- The last gear of a robot car's drive: it turns the wheel's axle, with up to 85 mN m at stall.
- Axle: 3 mm steel. Datum: the end face of the axle's inner bearing; heights run outward. From 0.15 to 5.15 mm the axle has a flat, 0.5 mm deep; beyond that it is round, with a knurl from 5.65 to 10.15 mm. The gear goes on from the inner end.
- It also holds the axle in the gearbox when a wheel is pulled off, at about 50 N.
- Driven by a 16-tooth acetal pinion, module 0.5, at heights 8.6 to 11.5 mm, 12 mm away. Ratio 2 to 1.
- A loose gear on the same axle begins at 10.95 mm.
- A turning disc comes within 3.6 mm of the axle's centre at heights 4.7 to 7.1 mm.
- 6,000 a year.

Two things must hold: torque one way and a pull the other. The bore does both. Its first 5 mm is a D that fits the axle's flat and takes the torque. The rest is round, and the step between them stops on the flat's end, which sets the gear's place. The axle's knurl bites into the round part and resists the pull.

The bore is 0.06 mm under the axle all along, so the gear is stretched for life. Nylon stands that better than acetal, and also lets the knurl bite.

Two to one against 16 teeth gives 32, on a wheel 2.2 mm thick at the outer end. At its 8 mm pitch radius, 85 mN m is 10.6 N on the teeth.

A hub of 5.6 mm diameter reaches back to the bearing, with 0.15 mm of play. It leaves 1.3 mm of wall round the bore and clears the disc by 0.8 mm. It tapers slightly so that it leaves the mould. A lead-in at the wheel's face starts it on the axle.

The part in CadQuery (millimetres):

```python
"""Axle gear. Z runs outward from the hub's inner end, 0.15 mm beyond the bearing's end face.

AXLE_WHEEL_W and AXLE_GEAR_W are counted from the bearing's foot, 4 mm inward of that face.
"""

import math
import cadquery as cq

RIB_DRAFT = 0.6
LEAD_IN = 0.3
AXLE_D = 3.0
GEAR_FLAT = 5.0
FLAT_DEPTH = 0.5
PRESS = 0.06  # interference of a nylon gear on its steel shaft
MODULE, PRESSURE_ANGLE, SHIFT, BACKLASH = 0.5, 20.0, 0.3, 0.1
AXLE_TEETH = 32
GEAR_FACE = 2.2
END_PLAY = 0.15
AXLE_HUB_D = 5.6
AXLE_WHEEL_W = 12.6
BUSH_LENGTH = 4.0
AXLE_GEAR_W = BUSH_LENGTH + END_PLAY


def polar(radius, angle):
    return (radius * math.cos(angle), radius * math.sin(angle))


def gear_outline(workplane, teeth, pinion):
    """Involute teeth with one tooth on +X. Pinions are shifted out and have short tips; wheels are shifted in."""
    shift, alpha = (SHIFT if pinion else -SHIFT), math.radians(PRESSURE_ANGLE)
    pitch = MODULE * teeth / 2
    base, root = pitch * math.cos(alpha), pitch + MODULE * (shift - 1.25)
    tip = pitch + MODULE * (shift + (0.85 if pinion else 1))
    thickness = MODULE * (math.pi / 2 + 2 * shift * math.tan(alpha)) - BACKLASH / 2
    involute = lambda angle: math.tan(angle) - angle
    half = lambda r: thickness / (2 * pitch) + involute(alpha) - involute(math.acos(min(base / r, 1)))
    foot = base if base > root + 0.1 else root
    middle = (3 * foot + 2 * tip) / 5
    step = 2 * math.pi / teeth
    outline = workplane.moveTo(*polar(root, -half(foot)))
    for a in (k * step for k in range(teeth)):
        if foot > root:
            outline = outline.lineTo(*polar(foot, a - half(foot)))
        outline = (
            outline.threePointArc(polar(middle, a - half(middle)), polar(tip, a - half(tip)))
            .threePointArc(polar(tip, a), polar(tip, a + half(tip)))
            .threePointArc(polar(middle, a + half(middle)), polar(foot, a + half(foot)))
        )
        if foot > root:
            outline = outline.lineTo(*polar(root, a + half(foot)))
        outline = outline.threePointArc(polar(root, a + step / 2), polar(root, a + step - half(foot)))
    return outline.close()


def d_section(diameter):
    """The outline of the axle where it has a flat, drawn out to that diameter."""
    radius = diameter / 2
    x = radius - FLAT_DEPTH
    y = math.sqrt(radius**2 - x**2)
    return cq.Workplane("XY").moveTo(x, -y).lineTo(x, y).threePointArc((-radius, 0), (x, -y)).close()


def axle_gear_bore():
    """Round with a lead-in from the wheel's face, then a D whose step stops on the end of the axle's flat."""
    length, radius = AXLE_WHEEL_W + GEAR_FACE - AXLE_GEAR_W, (AXLE_D - PRESS) / 2
    round_bore = (
        cq.Workplane("XZ")
        .polyline([
            (0, GEAR_FLAT),
            (radius, GEAR_FLAT),
            (radius, length - LEAD_IN),
            (radius + LEAD_IN, length),
            (0, length),
        ])
        .close()
        .revolve(360, (0, 0), (0, 1))
    )
    return d_section(AXLE_D - PRESS).extrude(GEAR_FLAT).union(round_bore)


wheel = AXLE_WHEEL_W - AXLE_GEAR_W
hub_end = AXLE_HUB_D / 2 - wheel * math.tan(math.radians(RIB_DRAFT))
hub = (
    cq.Workplane("XZ")
    .polyline([(0, 0), (hub_end, 0), (AXLE_HUB_D / 2, wheel), (0, wheel)])
    .close()
    .revolve(360, (0, 0), (0, 1))
)
teeth = gear_outline(cq.Workplane("XY").workplane(offset=wheel), AXLE_TEETH, False).extrude(GEAR_FACE)

result = hub.union(teeth).cut(axle_gear_bore())
```
